Under the ceiling of a wafer polisher, a ring has to guide the upper edges of a round splash guard from inside and hold its door switches and locks. Taken from the guard's axis and the ceiling's underside, the fixed pane fills the rear half at 467 to 472 mm radius, two front panes slide past outside it with their inner faces at 476.5 mm and need 0.5 mm of play, and all panes end 10.1 mm below the ceiling and need 3.4 mm of headroom. Two switches, 4° either side of the front centre, and two locks, at 23°, have M8 x 1 threads with their axes 14.6 mm below the ceiling, and the locks' 23 mm noses must end 1 mm short of the sliding panes; the polishing heads reach out to 407 mm, the column stands at 478 mm, alkaline splashes occur, and 40 rings are made a year.

One closed ring keeps the guides of all three panes concentric, so I turn it from a plasma-cut blank of 6061 aluminium. Powder coating keeps the alkaline splashes off the metal.

The outside is 952 mm across, which gives the sliding panes their 0.5 mm and clears the column by 2 mm. The bore is 904 mm, far outside the heads. The ring is 20 mm high, so it overlaps the panes' upper edges by 9.9 mm.

In the rear half a rebate 13.3 mm high, with its wall at 466.9 mm radius, takes the fixed pane and leaves the 3.4 mm above it. It is open outward, where the sliding panes pass.

Switches and locks screw straight into four radial M8 x 1 holes. Each hole starts from a milled flat at 452.5 mm radius: a 23 mm nose then ends at 475.5 mm, 1 mm short of the pane. Eight M4 threads in the top, 12 mm deep, hold the ring to the ceiling.

The model, in FreeCAD:

```python
"""Top track. Its underside lies on z = 0 and its top, which meets the ceiling's underside, on z = 20; the front is at -y.
CEILING, TRACK_Z, TOP_TRACK_Z, PANE_Z and GUARD_SWITCH_Z are heights over the floor."""

import math
import FreeCAD as App
import Part
from FreeCAD import Vector

CEILING = 1320
SHEET = 1.9  # thickness of the ceiling, whose upper face is at CEILING
TRACK_Z = 926
TRACK_T = 12
TRACK_GROOVE = 6
TOP_TRACK_T, TOP_TRACK_SCREW_R, TOP_TRACK_SCREW_ANGLES = 20, 459, (-75, -30, 0, 30)
TOP_TRACK_Z, TOP_TRACK_BORE = CEILING - SHEET - TOP_TRACK_T, 904
FIXED_PANE_R = 467
SLIDING_PANE_R = 476.5
PANE_PLAY = 0.5
PANE_H = 376
PANE_Z = TRACK_Z + TRACK_T - TRACK_GROOVE
PANE_HEADROOM = 3.4  # 2.8 for the tolerances of frame, basin and pane, and 0.6 for the warm acrylic's growth
REBATE_H = PANE_Z + PANE_H + PANE_HEADROOM - TOP_TRACK_Z
GUARD_SWITCH_ANGLES = (-86, -94)
GUARD_SWITCH_Z = 1303.5
SWITCH_SEAT_R = TOP_TRACK_BORE / 2 + 0.5
LOCK_ANGLES = (-67, -113)
UP = Vector(0, 0, 1)
RIGHT = Vector(1, 0, 0)


def polar(radius, angle):
    return radius * math.cos(math.radians(angle)), radius * math.sin(math.radians(angle))


def holes(places, diameter, start, end):
    return [Part.makeCylinder(diameter / 2, end - start, Vector(x, y, start)) for x, y in places]


def ring(inner, outer, start, end):
    """A ring between two radii."""
    base = Vector(0, 0, start)
    return Part.makeCylinder(outer, end - start, base).cut(Part.makeCylinder(inner, end - start, base))


def both_hands(radius, angles):
    right = [polar(radius, angle) for angle in angles]
    return right + [(-x, y) for x, y in right]


def track_screws():
    return both_hands(TOP_TRACK_SCREW_R, TOP_TRACK_SCREW_ANGLES)


def pane_rebate():
    """Takes the fixed pane's upper edge, and runs out at both ends."""
    middle = FIXED_PANE_R + 11.9
    inner, outer = middle - 12, middle + 12
    arcs = [
        Part.Arc(Vector(outer, 0, 0), Vector(0, outer, 0), Vector(-outer, 0, 0)),
        Part.Arc(Vector(-outer, 0, 0), Vector(-middle, -12, 0), Vector(-inner, 0, 0)),
        Part.Arc(Vector(-inner, 0, 0), Vector(0, inner, 0), Vector(inner, 0, 0)),
        Part.Arc(Vector(inner, 0, 0), Vector(middle, -12, 0), Vector(outer, 0, 0)),
    ]
    return Part.Face(Part.Wire([arc.toShape() for arc in arcs])).extrude(UP * REBATE_H)


def switch_flats():  # seats for the guard locks and the nuts of the door switches
    flat = Part.makeBox(20, 30, TOP_TRACK_T, Vector(SWITCH_SEAT_R - 20, -15, 0))
    flat = flat.makeFillet(6, [e for e in flat.Edges if e.BoundBox.ZLength > 1])
    return [flat.rotated(Vector(), UP, angle) for angle in GUARD_SWITCH_ANGLES + LOCK_ANGLES]


track = ring(TOP_TRACK_BORE / 2, SLIDING_PANE_R - PANE_PLAY, 0, TOP_TRACK_T)
track = track.cut(pane_rebate())
track = track.cut(switch_flats())
track = track.cut(holes(track_screws(), 4, TOP_TRACK_T - 12, TOP_TRACK_T))
thread = Part.makeCylinder(4, 30, Vector(SWITCH_SEAT_R, 0, GUARD_SWITCH_Z - TOP_TRACK_Z), RIGHT)
track = track.cut([thread.rotated(Vector(), UP, angle) for angle in GUARD_SWITCH_ANGLES + LOCK_ANGLES])  # M8 x 1 for the door switches and guard locks

result = track.removeSplitter()
Part.show(result)
```
